- Guides the head of a pick and place unit, which is shifted by hand 644 mm across a press platen and then clamped.
- Datum: underside of the rail, above the middle of the first foot.
- Two feet, 644 mm between centres, tops 76 mm along by 82 mm across. Each has four M8 threads at ±24 along and ±18 across, and two 5 mm dowels at ±18 across that stand out 6 mm.
- The saddle is 116 mm long. It rests on the top and grips 60 degree flanks under a head 76 mm wide, starting 5 mm below the top. Its skirts hang 14 mm below the top and must pass over the feet.
- An 8 mm stop plate on each end, held by two M6 screws at ±16 across, 9 mm up.
- Load: 19 kg anywhere along the travel.
- 150 a year, for moulding shops.

Travel plus saddle gives the length: 644 + 116 = 760 mm. The height is 18 mm, so the 14 mm skirts clear the feet by 4 mm.

C45 flat bar is milled to the dovetail, the running face is ground, and the whole is blackened. The section is stiff enough to bridge the feet without a third support: with 19 kg in the middle it sags 186 x 644³ / (48 x 206,000 x 33,700) = 0.15 mm.

The saddle passes over the foot screws, so their heads lie in counterbores 9 mm deep, 1 mm below the running face. At each foot one dowel enters a round hole and the other a slot of 7 x 5.04 mm that points at the first. The pair then fixes the rail's direction without binding when the dowels' distance varies. Each end has two M6 threads, 14 mm deep, for the stop plate.

The model, in CadQuery:

```python
"""Rail."""

from math import radians, tan
import cadquery as cq

DOWN = (0, 0, -1)
REAR = (1, 0, 0)
FRONT = (-1, 0, 0)


def four(a, b):
    return [(-a, -b), (a, -b), (a, b), (-a, b)]


def pair(a, *others):
    return [(side * a, b) for b in others for side in (-1, 1)]


M6, M8 = (6, 1), (8, 1.25)
TAP_DRILL = {M6: 5}
CLEARANCE = {M8: 9}
COUNTERBORE = {M8: 14}
DOWEL_D = 5
DOWEL_DEEP = 7
DOWEL_SLOT = (DOWEL_D + 2, DOWEL_D + 0.04)  # length and width of the slot for the second dowel of a pair
RAIL_W, RAIL_H, RAIL_LAND, DOVETAIL = 76, 18, 5, 60
RAIL_L = 760  # the rail bridges two feet
RAIL_SCREWS, RAIL_SINK, RAIL_DOWELS = four(24, 18), 9, [(0, -18), (0, 18)]
END_SCREWS = pair(16, 9)
SADDLE_L = 116
TRAVERSE = RAIL_L - SADDLE_L


def drilled(d, depth):
    """Blind hole that ends in the drill's point."""
    tip = depth + d / 2 / tan(radians(70))
    return (
        cq.Workplane("XZ")
        .polyline([(0, 0), (d / 2, 0), (d / 2, -depth), (0, -tip)])
        .close()
        .revolve(360, (0, 0), (0, 1))
    )


def tapped(thread, depth):
    """Blind thread, drilled three pitches deeper."""
    drill = drilled(TAP_DRILL[thread], depth + 3 * thread[1])
    return drill.union(cq.Workplane("XY").circle(thread[0] / 2).extrude(-depth))


def placed(tool, plane, points):
    """Copies of a tool at points of a plane that looks out of the material."""
    return cq.Workplane(plane).pushPoints(points).eachpoint(tool.val(), useLocalCoordinates=True)


def flank(z):
    """Half the dovetail's width at z, counted from the rail's top."""
    return RAIL_W / 2 + (z + RAIL_LAND) / tan(radians(DOVETAIL))


side = [(flank(-RAIL_H), 0), (RAIL_W / 2, RAIL_H - RAIL_LAND), (RAIL_W / 2, RAIL_H)]
rail = (
    cq.Workplane("YZ", origin=(-SADDLE_L / 2, 0, 0))
    .polyline(side + [(-y, z) for y, z in side[::-1]])
    .close()
    .extrude(RAIL_L)
)

for x in (0, TRAVERSE):
    rail = (
        rail.copyWorkplane(cq.Workplane("XY", origin=(x, 0, RAIL_H)))
        .pushPoints(RAIL_SCREWS)
        .cboreHole(CLEARANCE[M8], COUNTERBORE[M8], RAIL_SINK)
    )
    first, second = [(x + u, v, 0) for u, v in RAIL_DOWELS]
    rail = rail.cut(placed(drilled(DOWEL_D, DOWEL_DEEP + 1), cq.Plane(first, REAR, DOWN), [(0, 0)]))
    # The slot points at the first dowel, and takes up the scatter of their distance.
    rail = rail.cut(cq.Workplane("XY", origin=second).slot2D(*DOWEL_SLOT, 90).extrude(DOWEL_DEEP))

for level, out in ((-SADDLE_L / 2, FRONT), (RAIL_L - SADDLE_L / 2, REAR)):
    end = cq.Plane((level, 0, 0), (0, out[0], 0), out)
    rail = rail.cut(placed(tapped(M6, 14), end, END_SCREWS))

result = rail
```
